A small motor turns a nut, and a screw rises through it to move a needle. Your part is the hollow shaft that joins the motor's rotor, the nut and two bearings.

Heights are from the lower bearing's lower face. The bearings are 6802 (15 × 24 × 5 mm), at 0 to 5 and 20.5 to 25.5. The rotor ring, bore 17 mm and 9 mm long, is bonded on from 7.5 to 16.5. The nut is 9.96 mm across and 16 mm long; it is bonded in from below, with a 13 mm flange under the shaft's end. The 6 mm screw passes right through. Above, another part begins at 26.

The thrust is 82 N upwards, through the nut's flange into the upper bearing. Torque is 0.05 N m at 600 rpm. Clean and dry. 120 a year.

Both bearing seats, the rotor's seat and the bore must run true to each other, so I turn them all in one chucking, from stainless 303.

The shaft is 25.5 mm long and ends flush with both bearings. The journals are 15.01 mm, a light press fit. Between them the shaft is 16.96 mm, which leaves a thin gap for adhesive under the 17 mm rotor. A collar, 19.5 mm across and 1.5 mm wide, ends at 7.5 and sets the rotor's height while the bond cures.

The step from 16.96 to 15.01 mm is the shoulder that pushes on the upper bearing. The chamfers on shaft and bearing leave about 19 mm² in contact, so 82 N gives 4 MPa. A plain 10 mm bore runs right through. It takes the nut, clears the screw above it, and leaves a 2.5 mm wall at the journals. The nut's flange bears on the lower end, so the thrust does not depend on adhesive.

The model, in OpenSCAD:

```openscad
// Rotor shaft.

$fn = 96;

COLUMN_TOP = 316;
DRUM_H = 26.5;
DRUM_Z = COLUMN_TOP - DRUM_H;
DRUM_LIP = 1;
NUT_BEARING = [15, 24, 5];  // 6802
STACK = 6;
STACK_Z = 299.5;
ROTOR_BORE = 17;
ROTOR_H = 9;
ROTOR_COLLAR = [19.5, 1.5];
ROTOR_Z = STACK_Z + (STACK - ROTOR_H) / 2;
LEAD_NUT_D = 10;

JOURNAL_D = NUT_BEARING[0] + 0.01;
SHAFT_Z = DRUM_Z + DRUM_LIP;
SHAFT_L = COLUMN_TOP - SHAFT_Z;
ROTOR_SEAT = ROTOR_BORE - 0.04;  // bonded
CHAMFER = 0.3;

module shaft() {
    bore = LEAD_NUT_D / 2;
    seat = JOURNAL_D / 2;
    rotor = ROTOR_SEAT / 2;
    collar = ROTOR_COLLAR[0] / 2;
    thick = ROTOR_COLLAR[1];
    wide = NUT_BEARING[2];
    stop = ROTOR_Z - SHAFT_Z;

    rotate_extrude()
        polygon([
            [bore, CHAMFER],
            [bore + CHAMFER, 0],
            [seat - CHAMFER, 0],
            [seat, CHAMFER],
            [seat, wide],
            [rotor, wide],
            [rotor, stop - thick],
            [collar, stop - thick],
            [collar, stop],
            [rotor, stop],
            [rotor, SHAFT_L - wide - CHAMFER],
            [rotor - CHAMFER, SHAFT_L - wide],
            [seat, SHAFT_L - wide],
            [seat, SHAFT_L - CHAMFER],
            [seat - CHAMFER, SHAFT_L],
            [bore, SHAFT_L]
        ]);
}

shaft();
```
